A panel lamp dimmer needs a moving contact that joins a wire-wound ring to a slip ring over 280 degrees of turn, carries 0.4 A, and holds its setting by friction. It is fixed under a rotor, whose lower face is the datum, on two 1.4 mm pegs, 6.25 mm along a centre line from the axis and 1.6 mm either side of it; a 2.6 mm pivot stands on the axis. The turns' tops lie 1.42 mm below the datum at 7.3 mm radius, and the slip ring, 3.6 to 10.8 mm in diameter, 1.55 mm below it; the surroundings are warm and 18 mm wide, and 150,000 are needed yearly.

With only about 1.5 mm of height, the spring has to gain its softness from length. Both prongs therefore start on the pegs' side of the axis and pass the pivot to the far side. They are 11.1 and 7.8 mm long from bend to contact, in 0.25 mm phosphor bronze from a progressive die.

Each prong is 2.6 mm wide. The long one slopes 5 degrees to the turns, the short one 8 degrees to the slip ring at 4.5 mm radius, so the two do not touch each other's track.

They are drawn as they sit. Formed 5.5 and 4 degrees further, they deflect 1.1 and 0.55 mm and press with about 0.9 and 1.3 N. At the bend that is roughly 0.9 x 11.1 / 0.027 = 370 MPa, which spring bronze bears.

The contacts are rounded domes 0.2 mm high. They ride over the turns without catching, and the hard strip takes so low a dome without cracking.

The model, in OpenSCAD:

```openscad
// Wiper. The long prong rides on the coil, the short one on the ring of the dimmer contact.

$fn = 96;
eps = 0.01;

COIL_R = 7.3;
WIPER_T = 0.25;
WIPER_BEND = 1;
WIPER_SLOPES = [5, 8];  // the short prong is the steeper, so that its ring lies below the coil's top and 0.4 clear of the long prong
WIPER_BACK = -7.6;
WIPER_KNEE = -4.4;
PRONG_W = 2.6;
PRONG_Y = 2.9;
TRACK_R = 4.5;
DOME_D = 1;  // low and rounded, so that spring strip takes them without cracking
DOME_H = 0.2;
DOME_BLEND = 0.3;
DOMES = [
    [sqrt(pow(COIL_R, 2) - pow(PRONG_Y, 2)), -PRONG_Y],
    [sqrt(pow(TRACK_R, 2) - pow(PRONG_Y, 2)), PRONG_Y]
];
COIL_DROP = (DOMES[0][0] - WIPER_KNEE) * tan(WIPER_SLOPES[0]) + DOME_H + WIPER_T;
ROTOR_D = 15.6;
PEGS = [[-6.25, 1.6], [-6.25, -1.6]];
PEG_HOLE = 1.5;
BACK_FILLET = 2;

function arc(centre, radius, from, to, steps = 12) = [
    for (i = [0 : steps])
        let (a = from + (to - from) * i / steps)
            centre + radius * [cos(a), sin(a)]
];

// The edge view of a strip that is bent down by slope at the knee, with the inner radius bend.
module strip(slope, thickness, bend) {
    bend_x = WIPER_KNEE - (bend + thickness / 2) * tan(slope / 2);
    outer = bend + thickness;
    centre = [bend_x, -outer];
    along = [cos(slope), -sin(slope)];
    across = [sin(slope), cos(slope)];
    tip = centre + outer * across + (COIL_R - WIPER_KNEE + PRONG_W) * along;

    polygon(concat(
        [[WIPER_BACK - eps, 0]],
        arc(centre, outer, 90, 90 - slope),
        [tip, tip - thickness * across],
        arc(centre, bend, 90 - slope, 90),
        [[WIPER_BACK - eps, -thickness]]
    ));
}

module dome() {
    r = DOME_D / 2;
    blend = DOME_BLEND * tan(45 / 2);  // from a corner of the 45 degree flank to the end of its fillet
    rim = r + DOME_H + blend;

    rotate_extrude()
        polygon(concat(
            [[0, -DOME_H]],
            arc([r - blend, DOME_BLEND - DOME_H], DOME_BLEND, -90, -45),
            arc([rim, -DOME_BLEND], DOME_BLEND, 135, 90),
            [[rim, WIPER_T / 2], [0, WIPER_T / 2]]
        ));
}

// plan of the plate and its two prongs
module plan() {
    root = WIPER_KNEE - 0.5;
    half_w = PRONG_Y + PRONG_W / 2;
    fillet_x = WIPER_BACK + BACK_FILLET;
    fillet_y = half_w - BACK_FILLET;

    difference() {
        union() {
            polygon(concat(
                [[root, -half_w], [root, half_w]],
                arc([fillet_x, fillet_y], BACK_FILLET, 90, 180, $fn / 4),
                arc([fillet_x, -fillet_y], BACK_FILLET, 180, 270, $fn / 4)
            ));
            for (p = DOMES) {
                translate([root - eps, p[1] - PRONG_W / 2])
                    square([p[0] - root + eps, PRONG_W]);
                translate(p)
                    circle(d = PRONG_W);
            }
        }
        for (p = PEGS)
            translate(p)
                circle(d = PEG_HOLE);
    }
}

// both sides of the bent strip, each with the slope of its prong
module sides() {
    for (i = [0, 1])
        translate([0, [-1, 1][i] * ROTOR_D / 4, 0])
            rotate([90, 0, 0])
                linear_extrude(height = ROTOR_D / 2 + 2 * eps, center = true)
                    strip(WIPER_SLOPES[i], WIPER_T, WIPER_BEND);
}

// contact domes, at the height z above the middle of the strip
module domes(z) {
    for (i = [0, 1])
        translate([WIPER_KNEE, 0, -WIPER_T / 2])
            rotate([0, WIPER_SLOPES[i], 0])
                translate([DOMES[i][0] - WIPER_KNEE, DOMES[i][1], z])
                    dome();
}

module wiper() {
    difference() {
        union() {
            intersection() {
                sides();
                translate([0, 0, -2 * COIL_DROP])
                    linear_extrude(height = 2 * COIL_DROP + eps)
                        plan();
            }
            domes(-WIPER_T / 2);
        }
        domes(WIPER_T / 2);
    }
}

wiper();
```
